- Common return for all power circuits of a 24 V robot: four battery leads and five other circuits meet here.
- Datum: midway between two insulators, which stand 40 mm either side, 20 mm high and tapped M4 at the top.
- Leads: nine M6 ring terminals, each 1 mm thick, at -125, -105, -85, -65, 65, 85, 105, 125 and 145 mm, so that the first eight lie in front of their fuses. M6 x 10 screws go in from above.
- Underneath there is a shelf, and no access for a spanner.
- A cover shuts over it: 301 x 25 mm inside at its foot, centred at +10 mm, with walls that lean in by 3 degrees.
- Current: 25 A from each battery, 100 A in all.
- Quantity: 400 a year.

Nine screws go in from above and nothing can hold a nut below, so the bar itself carries the threads. That sets its thickness: 8 mm gives an M6 screw eight turns in soft copper.

The width is 20 mm, which fits the cover with room for its leaning walls. At a threaded hole (20 - 6) x 8 = 112 mm² remain, or 0.9 A/mm² at 100 A. From the middle of the battery leads to the last load the bar drops 100 x 26 microohms = 2.6 mV, so the batteries share the load evenly.

It runs from -135 to 155 mm, 10 mm past the end terminals, 290 mm in all. Two plain 4.5 mm holes take the insulator screws. They lie in the gap between the two groups of terminals, clear of every ring.

The section is stock flat bar, so it is only sawn, drilled, tapped and tinned.

CAD program (build123d, mm):

```python
"""Minus busbar."""

from build123d import *

TUB_TOP = 300
DECK_T = 5
DECK_TOP = TUB_TOP + DECK_T
BATTERY = (135, 250, 170)
TRAY_T = 2
STRAP_T = 3
BATTERY_TOP = DECK_TOP + TRAY_T + BATTERY[2]
SHELF_CLEAR = 4
SHELF_Z = BATTERY_TOP + SHELF_CLEAR + STRAP_T
BAR_W = 20
LONG_LINK_PITCH = 80
PLUS_Y, PLUS_Z = 315, 42  # the row of links on the shelf
MINUS_T = 8
INSULATOR_X = 40
FUSE_PITCH = 20
FUSE_REACH = 51
SWITCH_POLE_PITCH = 30
CUT = Mode.SUBTRACT


def both(half):
    return -half, half


def block(x, y, z, mode=Mode.ADD):
    """A box between the limits given on each axis."""
    with Locations((sum(x) / 2, sum(y) / 2, sum(z) / 2)):
        Box(abs(x[1] - x[0]), abs(y[1] - y[0]), abs(z[1] - z[0]), mode=mode)


def rod(d, z0, z1, mode=Mode.ADD):
    """A cylinder on the z axis."""
    with Locations((0, 0, (z0 + z1) / 2)):
        Cylinder(d / 2, abs(z1 - z0), mode=mode)


def holes(seats, d, deep=12):
    """A hole under each seat."""
    with Locations(*seats):
        rod(d, 1, -deep, CUT)


def each(places, fixings):
    return [place * fixing for place in places for fixing in fixings]


FUSE_BLOCKS = [Pos(x, PLUS_Y, SHELF_Z) for x in both(SWITCH_POLE_PITCH / 2 + LONG_LINK_PITCH)]  # batteries, branches
FUSE_TAPS = [Pos((k - 1.5) * FUSE_PITCH, -FUSE_REACH, PLUS_Z) for k in range(4)]
MINUS_TAP_XS = [tap.position.X for tap in each(FUSE_BLOCKS, FUSE_TAPS)]
MINUS_TAP_XS.append(MINUS_TAP_XS[-1] + FUSE_PITCH)  # for the lamps
MINUS_ENDS = (MINUS_TAP_XS[0] - BAR_W / 2, MINUS_TAP_XS[-1] + BAR_W / 2)
MINUS_HOLES, MINUS_THREADS = ([Pos(x, 0, MINUS_T / 2) for x in xs] for xs in (both(INSULATOR_X), MINUS_TAP_XS))

with BuildPart() as bar:
    block(MINUS_ENDS, both(BAR_W / 2), both(MINUS_T / 2))
    holes(MINUS_HOLES, 4.5)
    holes(MINUS_THREADS, 6)

result = bar.part
```
